The inside of a refrigerator door needs its cover. The door is a steel pan, 748 wide and 1,386 high, filled with foam that has open wells for the lock and the handle's screws. Fitters must be able to take the cover off to reach them.

All distances are inward from the door's edges. A plastic frame runs round the door with a ledge from 29.5 to 44 for your cover. The ledge will be sunk by whatever thickness you choose, and is solid enough for 2.9 mm screws between 35 and 44. The gasket's base lies flat over everything from 12 to 36, and its soft lip hides the ledge up to about 41.

The pan alone is limp in twist, and your cover has to brace it when someone tugs at one corner. One side is at 4 °C, and it is wiped with ethanol. 2,000 a year.

To brace the door, the cover must close the open pan into a box, and for that it has to be held all round, not just at the corners. I put 52 screws at 75 mm pitch: nine along the top and bottom, seventeen down each side. They sit 39.5 from the door's edges, in the middle of the solid ledge and under the gasket's lip, which all but hides them.

The panel is 688 x 1,326, so it ends 30 from the door's edges with 0.5 of gap to the frame. Being flush, it lets the gasket's base lie flat across the joint.

Glass-fibre polyester sheet, 1.5 thick, does not lead the cold to the door's edge as steel would. It is flat and cut to outline, which needs no mould. Its smooth gel-coated face goes toward the chamber, for wiping. How this sheet takes years of ethanol should be tested.

Holes of 4.0 give the 2.9 screws 0.55 all round, for the cold and for errors in the frame's drilling. The cold rules out ABS. It shrinks by about 90 millionths per degree, so from 23 to 4 °C each end row, 653.5 from the middle, would want to move 653.5 x 0.00009 x 19 = 1.1, while the steel pan stays warm and holds the frame where it is. The screws would then pull on the edges of their holes, and ethanol can crack ABS that is under strain. At about 25 millionths the polyester sheet moves 0.31 there, and 0.34 at the outermost screws, which are 719 from the middle. That leaves 0.21 for the drilling, where holes of 3.8 would leave 0.11.

The model, in CadQuery:

```python
"""Inner panel, of glass-fibre polyester sheet. The origin is in the middle of the face toward the chamber, not at the door's edges; x runs across the door, y up it and z into it."""

import cadquery as cq

DOOR_Y = 374
DOOR_LOW = 430
DOOR_TOP = 1816
DOOR_H = DOOR_TOP - DOOR_LOW
INNER_PANEL, PANEL_INSET, PANEL_PITCH = 1.5, 30, 75
SCREW_INSET = 39.5  # from the door's edge to the screw rows
SCREW_HOLE = 4.0  # for 2.9 screws, with room for the sheet to shrink in the cold

panel = (
    cq.Workplane("XY")
    .box(2 * (DOOR_Y - PANEL_INSET), DOOR_H - 2 * PANEL_INSET, INNER_PANEL, centered=(True, True, False))
    # Screws along the short edges
    .faces(">Z")
    .workplane(origin=(0, 0, 0))
    .rarray(PANEL_PITCH, DOOR_H - 2 * SCREW_INSET, 9, 2)
    .hole(SCREW_HOLE)
    # Screws along the long edges
    .faces(">Z")
    .workplane(origin=(0, 0, 0))
    .rarray(2 * (DOOR_Y - SCREW_INSET), PANEL_PITCH, 2, 17)
    .hole(SCREW_HOLE)
)

result = panel
```
